On each side of a model excavator's stick, a short link guides the joint where the bucket's ram meets its coupler. The link swings on a 2 mm steel pin. Exactly 25 mm from that pin it takes a tongue of the coupler, 2.7 x 3 mm in section, which reaches 3 mm into the link and must turn in it. A 3 mm washer lies on the inside of the link at the pin and a soft retainer on the outside; the side away from the stick is open. The ram's peak is 11 N, shared by the two links, in tension or compression. It works dry, indoors, at hand speed. The kit has one link on each side, so 20,000 are needed a year.

At 5.5 N per link, strength hardly matters; the hole distance and free turning do. I laser-cut the link from 3 mm plywood, so that both holes and the outline come from the same cut and the 25 mm is repeatable. The thickness also equals the tongue's reach, so the tongue ends flush.

The pin hole is 2.2 mm, 0.2 mm over the pin. The tongue is rectangular and measures 4.04 mm across its corners, so it turns in a 4.15 mm hole.

Around the holes the ends are round, with radii of 6.5 mm at the pin and 6 mm at the tongue. The larger hole still has 3.9 mm of wood round it. Between the ends the link narrows to 5.5 mm, where the stress is 5.5 / (5.5 x 3) = 0.3 MPa.

The model, in FreeCAD:

```python
"""Rocker."""

import math

import FreeCAD as App
import Part
from FreeCAD import Vector

T = 3  # plywood
PIN_HOLE = 2.2
TRUNNION_HOLE = 4.15
ROCKER_L, ROCKER_R, ROCKER_END_R, ROCKER_NECK = 25, 6.5, 6, 5.5

# the neck's sides run between the two round ends
y = ROCKER_NECK / 2
x1 = math.sqrt(ROCKER_R**2 - y**2)
x2 = ROCKER_L - math.sqrt(ROCKER_END_R**2 - y**2)

outline = Part.Wire([
    Part.LineSegment(Vector(x1, -y, 0), Vector(x2, -y, 0)).toShape(),
    Part.Arc(Vector(x2, -y, 0), Vector(ROCKER_L + ROCKER_END_R, 0, 0), Vector(x2, y, 0)).toShape(),
    Part.LineSegment(Vector(x2, y, 0), Vector(x1, y, 0)).toShape(),
    Part.Arc(Vector(x1, y, 0), Vector(-ROCKER_R, 0, 0), Vector(x1, -y, 0)).toShape(),
])
rocker = Part.Face(outline).extrude(Vector(0, 0, T))
rocker = rocker.cut(Part.makeCylinder(PIN_HOLE / 2, T))
rocker = rocker.cut(Part.makeCylinder(TRUNNION_HOLE / 2, T, Vector(ROCKER_L, 0, 0)))

result = rocker
Part.show(result)
```
